Design the seat by which a wafer pod stands on one of a load port's three steel pins. Its pin may slide only along the line to the pod's middle. Heights are from the port's datum plane, positions from the pin's axis.

The pin is 12 mm across and round-ended. It fits a 90° V with its apex at 14.5 mm, and may arrive 5 mm off. Weight and clamp, if two pins take all, give (86 + 100) / 2 = 93 N.

Two 12 mm shell bosses with 4.1 mm screw holes end at 8.5 mm, 23 mm either side of the line and 10 mm nearer the middle. They take 4.8 mm tapping screws with heads 9.1 mm across and 4 mm high. The shell's floor is at 21 mm or higher. Its ribs, up to 3 mm thick, run through both bosses along the line and reach down to 4.5 mm, but leave 18.6 mm across free round each boss up to 11 mm. Around the bosses the base plate, 1 to 4 mm high, has a 58 x 37 mm window along the line, crossed by a 63 x 17 mm slot.

Charge must reach the pin. Washing is at 70 °C. Make 60,000 a year.

Steel pins rub here and charge leaves here, so the seat is a separate piece of conductive PEEK, injection moulded.

The 90° V is 27 mm wide at its mouth, so a 12 mm pin enters from (27 - 12) / 2 = 7.5 mm off. It is 50 mm long. The pin sits 10 mm outward of its middle, which leaves 25 - 10 - 6 = 9 mm beyond the pin. Each flank takes 93 / √2 = 66 N.

The outside follows the V, so the flanks are 2.8 mm thick and the ridge 2.5 mm, for even cooling. Closed ends tie the flanks together.

Two collars, 2 mm deep, slip over the shell's bosses. Crush ribs take out the play: four in one collar centre the seat, and two in the other only stop it turning, so a small error in the bosses' spacing does no harm. Tips on a 12 mm circle would only touch the 12 mm bosses and crush nothing, so at the collar's floor they stand 0.1 mm further in, on an 11.8 mm circle. The ribs taper by 5°, which opens that circle to 11.8 + 2 x 2 x tan 5° = 12.15 mm at the collar's mouth, so the bosses enter freely. Screw heads sit in 4.5 mm deep recesses, clear of the port.

The part in CadQuery (millimetres):

```python
"""Coupling groove."""

import cadquery as cq

DATUM = -1  # the port's datum plane lies 1 below the seat's underside
APEX = DATUM + 14.5
WALL = 3
DRAFT = 1
PLAY = 0.2
CLEAR_D = 5.3
BOSS_D = 12
SINK_D = 11
SEAT_Z = 7.5
COLLAR_Z = 9.5
GROOVE_L = 50
EAR = 23


def posts(d, height, taper=DRAFT):
    """Round bosses or core pins on both ears, d across at the foot."""
    return (
        cq.Workplane("XY")
        .pushPoints([(0, -EAR), (0, EAR)])
        .circle(d / 2)
        .extrude(height, taper=taper)
    )


def block(width, length, height, taper=DRAFT):
    """A drafted block, width by length at its foot."""
    return cq.Workplane("XY").rect(width, length).extrude(height, taper=taper)


def vee(apex):
    """A 90 degree ridge along x with its apex at the given height."""
    return (
        cq.Workplane("YZ")
        .polyline([(-apex - 1, -1), (apex + 1, -1), (0, apex)])
        .close()
        .extrude(GROOVE_L, both=True)
    )


def make_coupling_groove():
    """A 90 degree V for one pin of the load port.

    z is 0 on the seat's underside, 1 above the port's datum plane.
    x runs outward from the pod's middle, and the pin's axis is at x = 10.
    """
    foot = APEX + WALL + 1
    groove = block(GROOVE_L + 5.9, 2 * foot, APEX + 2.5).intersect(vee(foot))

    flange = (
        cq.Workplane("XY")
        .rect(GROOVE_L + 7, 2 * foot + 1)
        .extrude(WALL)
        .edges("|Z")
        .fillet(1)
    )
    ears = (
        cq.Workplane("XY")
        .slot2D(2 * EAR + SINK_D + 5, SINK_D + 5, 90)
        .extrude(WALL)
    )
    groove = groove.union(flange.union(ears))

    groove = (
        groove.union(posts(SINK_D + 4.9, COLLAR_Z))
        .cut(posts(SINK_D, SEAT_Z - WALL))
        .cut(posts(CLEAR_D, SEAT_Z, taper=0))
    )

    # collars with crush ribs locate it on the shell's bosses: four ribs centre it, two align it
    # the ribs bite 0.1 into a boss at the collar's floor, and their taper leads it in
    for y, count in ((-EAR, 4), (EAR, 2)):
        seat = cq.Workplane("XY", origin=(0, y, SEAT_Z))
        ribs = (
            seat.polarArray(BOSS_D / 2 + 0.5, 0, 360, count)
            .circle(0.6)
            .extrude(COLLAR_Z - SEAT_Z, taper=5)
        )
        collar = seat.circle(BOSS_D / 2 + PLAY).extrude(COLLAR_Z - SEAT_Z)
        groove = groove.cut(collar.cut(ribs))

    return groove.cut(block(GROOVE_L, 2 * foot, foot).intersect(vee(APEX)))


result = make_coupling_groove()
```
